- Job: one of four feet that carry a robot's upper cabinet above its base and leave an open slot for laser scanners.
- Datum: the top of a steel frame rail, 30 mm wide with 5 mm corner radii. The foot stands on it for good.
- A 4 mm cover plate lies on the rail, with a 42 mm hole round the foot.
- The cabinet's steel floor rests on the foot at 44 mm above the datum.
- An M10 screw comes down through that floor on the foot's axis and reaches 16 mm below it.
- Load: 2 kN down or 1 kN up, from an arm swinging above.
- The foot shadows the scanners, so it should be slim.
- Indoors, with coolant drips.
- 400 a year.

The height is given: 44 mm from rail to floor. I choose the diameter, and the 30 mm rail sets it: a wider foot would overhang the rail and shadow the scanners more. Between its corner radii the rail is flat for only 30 - 2 x 5 = 20 mm, so even this foot hangs over the rounding at two sides.

Mild steel S235 can be welded to the steel rail. A fillet with 3 mm legs holds it on the two arcs that stand on the flat, each about 22 mm long. Their throat is 2.1 mm, so 1 kN up gives 1000 / (2 x 22 x 2.1) = 11 MPa, which is little. At the other two sides the weld only fills the wedge over the rounding, to keep coolant out. Bare mild steel would rust under the drips, so the foot is powder coated with the frame after welding, with its thread plugged. The piece is round with one hole on its axis, so it is turned from 30 mm bright bar.

An M10 thread runs right through. The screw uses 16 mm of it, 1.6 diameters, which is ample for 1 kN. The section left is π/4 x (30² - 10²) = 628 mm², so 2 kN gives about 3 MPa.

Both ends are alike, each with a 1 mm chamfer, so the welder can't fit it upside down.

The model, in OpenSCAD:

```openscad
// Cabinet spacer.

$fn = 96;

FLOOR_Z = 472;
BASE_TOP_Z = 432;
PLATE_T = 4;
SPACER_D = 30;
SPACER_H = FLOOR_Z - BASE_TOP_Z + PLATE_T;
BORE_D = 10;
CHAMFER = 1;

module spacer_outline() {
    polygon([
        [BORE_D / 2, 0],
        [SPACER_D / 2 - CHAMFER, 0],
        [SPACER_D / 2, CHAMFER],
        [SPACER_D / 2, SPACER_H - CHAMFER],
        [SPACER_D / 2 - CHAMFER, SPACER_H],
        [BORE_D / 2, SPACER_H]
    ]);
}

module spacer() {
    rotate_extrude() spacer_outline();
}

spacer();
```
